Something must hold the rod cover in a gripper's cylinder against the air. The datum is the cover's front face, on the cylinder's axis.

- Cover: 37.9 mm across, with a boss 20.4 mm across and 1 mm high in the middle.
- Housing: the cover sits at the floor of a channel 17 mm wide, widened to a round passage of 39.2 mm at the axis. The floor is level with the datum.
- Threads: M5 in the floor, 30 mm to each side of the axis, for button-head screws.
- Within 10 mm of the axis a rod head and two levers dip almost to the boss. Further out, 7 mm of height is free.
- Magnetic switches sit in slots that begin 38 mm from the axis; the field of the piston's magnet must reach them undisturbed.
- Load: 844 N outward at 8 bar.
- It must come off with a key. 3,000 a year.

A flat plate with two ears does this, laser cut from 304 stainless steel and tumbled. Ordinary steel would draw the magnet's field away from the switches.

The disc is 38.4 mm across and covers the rim of the cover, while a 21 mm hole clears the boss, the rod head and the levers. The ears are 16.4 mm wide, so the channel keeps the plate from turning, and end 37.5 mm from the axis, short of the slots. Their inner corners are rounded by 1.5 mm.

Thickness follows from bending. Each screw takes 422 N, about 20.4 mm from the middle of its half of the load. Beside the hole 17.4 mm of width remains, and at 4 mm thick the stress is 8,600 / 46.4 = 185 MPa. That is under the yield of about 205 MPa, but not by much. The screw heads' clamping should lower it, which a test at 8 bar has to show.

The model, in FreeCAD:

```python
"""Retainer."""

import FreeCAD as App
import Part
from FreeCAD import Vector

CHANNEL = 17
RETAINER_T, RETAINER_D, RETAINER_HOLE, EAR_W, EAR_END = 4, 38.4, 21, CHANNEL - 0.6, 37.5
SCREW_X = 30
SCREW_CLEAR = 5.5


def upright_edges(shape):
    return [e for e in shape.Edges if e.BoundBox.ZLength > RETAINER_T / 2]


ears = Part.makeBox(2 * EAR_END, EAR_W, RETAINER_T, Vector(-EAR_END, -EAR_W / 2, 0))
ears = ears.makeFillet(3, upright_edges(ears))

plate = Part.makeCylinder(RETAINER_D / 2, RETAINER_T).fuse(ears).removeSplitter()
# inner corners where the ears meet the disc
corners = [e for e in upright_edges(plate) if abs(e.CenterOfMass.x) < RETAINER_D / 2]
plate = plate.makeFillet(1.5, corners)

holes = [Part.makeCylinder(RETAINER_HOLE / 2, RETAINER_T + 2, Vector(0, 0, -1))]
for x in (-SCREW_X, SCREW_X):
    holes.append(Part.makeCylinder(SCREW_CLEAR / 2, RETAINER_T + 2, Vector(x, 0, -1)))

result = plate.cut(holes)
Part.show(result)
```
